- Job: close the rear end of a servo motor over its encoder and carry the feedback socket.
- Positions are seen from the rear; lengths run from the cover's rim.
- Rear plate, 60 mm wide: four 5 mm stops meet the rim, 15 right and 26 up from the axis and repeated every 90°. M3 x 20 screws enter them. The stops hold a 1.5 gasket at 1.2. Pockets for the plate's tie screws, open to the corners, break the gasket's face round 26.5 right and 16.5 up, repeated every 90°, with a radius of 3.2; the gasket has to seal inside them.
- Encoder board: 45 across, from 10.5 to 12.1. Screw heads reach 14.5, and leads about 18.
- Socket on top, centred 8.5 left of the axis and at 12.6: foot 17.5 x 13.5, height 6.5, neck 12.8 x 3.2. Its own gasket is 15.3 x 5.7 and 1.5 thick.
- Four M2 screws on a 13.4 x 9.5 rectangle hold socket and plug.
- Room: 39 behind the rim; nothing over 45 from the axis, socket included.
- IP65, with 85 °C inside.
- 20,000 a year.

The socket's screws shape the top. Their M2 threads are 3.5 deep and the drill goes to 4.3, which would pierce the 2.5 side wall. A pad 2.3 above the flat leaves about 0.8 under the drill, so no thread opens into the encoder. With the socket on it the top is at 38.8, and the socket's left corners, 17.25 to the side, are 42.5 from the axis, inside the 45 allowed.

The cover is die cast in A380: walls, pad and screw pockets come in one shot, with a slide for the pad. The rim is faced, the holes are drilled and tapped, and the outside is painted.

- **Gasket seat in the pad:** 1.2 deep, so the 1.5 gasket is squeezed by 20 %.
- **Inside:** 20.5 deep, which clears the leads, and about 1 from the board's edge.
- **Screw pockets:** open to the corners, with floors 15.5 behind the rim. An M3 x 20 screw then reaches 4.5 past the rim.
- **Draft:** 1° outside and 2° inside.

The model, in build123d:

```python
"""Encoder cover."""

from build123d import *

SQUARE = 60
HALF = SQUARE / 2
COVER_AT = 116
END_AT = 138.5
COVER_L = END_AT - COVER_AT
FLAT_W, HOLLOW_R, EDGE_R = 39, 5.5, 1.5
COVER_SCREW, COVER_SEAT, COVER_POCKET_R = (15, 26), 15.5, 3.5
DRAFT = 1
CORE_DRAFT = 2.5
STOCK = 0.5
COVER_WALL = 2.5
PITCH = {2: 0.4, 3: 0.5}  # ISO metric coarse
CLEAR = {2: 2.4, 3: 3.4}
PAD_THREAD = 3.5
PORT_X, PORT_AT, PAD_L, PAD_W, PAD_R, PAD_TOP = -8.5, 128.6, 20.2, 17.2, 3, 32.3
SOCKET_X = 6.7
SOCKET_Y = 4.75
NECK_L, NECK_W, SEAT_L, SEAT_W, SEAT_DEPTH = 12.8, 3.2, 15.6, 6, 1.2


def four_of(x, y):
    return [(x, y), (-y, x), (-x, -y), (y, -x)]


def turned(profile):
    """A solid of revolution from corners (r, z), or (r, z, fillet)."""
    with BuildPart() as part:
        with BuildSketch(Plane.XZ) as section:
            Polygon(*[p[:2] for p in profile], align=None)
            for r, z, radius in (p for p in profile if len(p) == 3):
                fillet(section.vertices().sort_by_distance((r, z))[0], radius)
        revolve(axis=Axis.Z)
    return part.part


def closed(profile, r=0):
    """The solid between an open profile and the radius r."""
    return turned([(r, profile[0][1]), *profile, (r, profile[-1][1])])


def drafted(sketch, amount, angle):
    """The faces of a sketch, extruded with walls that lean inward."""
    plane = sketch.workplanes[0] if amount > 0 else -sketch.workplanes[0]
    with BuildPart() as part:
        for face in sketch.sketch.faces():
            prism = extrude(face, abs(amount), dir=plane.z_dir, mode=Mode.PRIVATE).solid()
            add(prism.draft(prism.faces().filter_by(plane, reverse=True), plane, angle))
    return part.part


def tapped(d, depth, spare=2):
    """The room of a blind thread, with its tap drill some spare pitches deeper, from z = 0 downward."""
    core = (d - PITCH[d]) / 2
    return closed([(d / 2, 0), (d / 2, -depth), (core, -depth), (core, -depth - spare * PITCH[d])])


def body_outline():
    with BuildSketch() as outline:
        Rectangle(SQUARE, FLAT_W)
        Rectangle(FLAT_W, SQUARE)
        fillet(outline.vertices().sort_by_distance((0, 0))[4:], EDGE_R)
        fillet(outline.vertices().sort_by_distance((0, 0))[:4], HOLLOW_R)
    return outline.sketch


def head_pockets(screw, r, top, floor):
    """Four pockets round screw heads, open to the corners."""
    with BuildSketch(Plane.XY.offset(floor)) as pockets:
        with PolarLocations(0, 4), Locations((screw[0] - r, screw[1] - r)):
            RectangleRounded(4 * r, 4 * r, r, align=Align.MIN)
    return drafted(pockets, top - floor, -2 * DRAFT)


def cover_inside():
    with BuildSketch() as inside:
        corners = [(HALF - COVER_WALL, 11.3), (21.3, 11.3), (21, 17), (9.5, 22), (9.5, HALF - COVER_WALL)]
        Polygon(*[four_of(*corner)[k] for k in range(4) for corner in corners], align=None)
        fillet(inside.vertices(), 2.5)
    return inside.sketch


def body_blank(end):
    """The body's outline as cast, from the parting face to z = end."""
    with BuildSketch(Plane.XY.offset(-STOCK)) as outline:
        add(body_outline())
    return drafted(outline, end + STOCK, DRAFT)


def top_plane(x, up, z):
    return Plane((x, up, z), x_dir=(1, 0, 0), z_dir=(0, 1, 0))


def cover_room():
    with BuildPart() as room:
        with BuildSketch(Plane.XY.offset(-STOCK)) as mouth:
            add(cover_inside())
        add(drafted(mouth, COVER_L - 2 + STOCK, 2 * DRAFT))
        fillet(room.faces().sort_by(Axis.Z)[-1].edges(), 1)
    return room.part


PAD = top_plane(PORT_X, PAD_TOP, PORT_AT - COVER_AT)


def port_window():
    with BuildPart() as room:
        with BuildSketch(PAD) as gasket_seat:
            RectangleRounded(SEAT_L, SEAT_W, 2)
        with BuildSketch(PAD) as window:
            RectangleRounded(NECK_L + 0.5, NECK_W + 0.5, 1)
        add([drafted(gasket_seat, -SEAT_DEPTH, CORE_DRAFT), drafted(window, -12.5, CORE_DRAFT)])
    return room.part


def cover_casting():
    with BuildPart() as casting:
        add(body_blank(COVER_L))
        add(head_pockets(COVER_SCREW, COVER_POCKET_R, COVER_L, COVER_SEAT), mode=Mode.SUBTRACT)
        with BuildSketch(PAD) as pad:
            RectangleRounded(PAD_L, PAD_W, PAD_R)
        add(drafted(pad, -3.5, -DRAFT))
        add([cover_room(), port_window()], mode=Mode.SUBTRACT)
    return casting.part


with BuildPart() as cover:
    add(cover_casting())
    split(bisect_by=Plane.XY, keep=Keep.TOP)
    with Locations(four_of(*COVER_SCREW)):
        Hole(CLEAR[3] / 2)
    with Locations(PAD), GridLocations(2 * SOCKET_X, 2 * SOCKET_Y, 2, 2):
        add(tapped(2, PAD_THREAD), mode=Mode.SUBTRACT)

result = cover.part
```
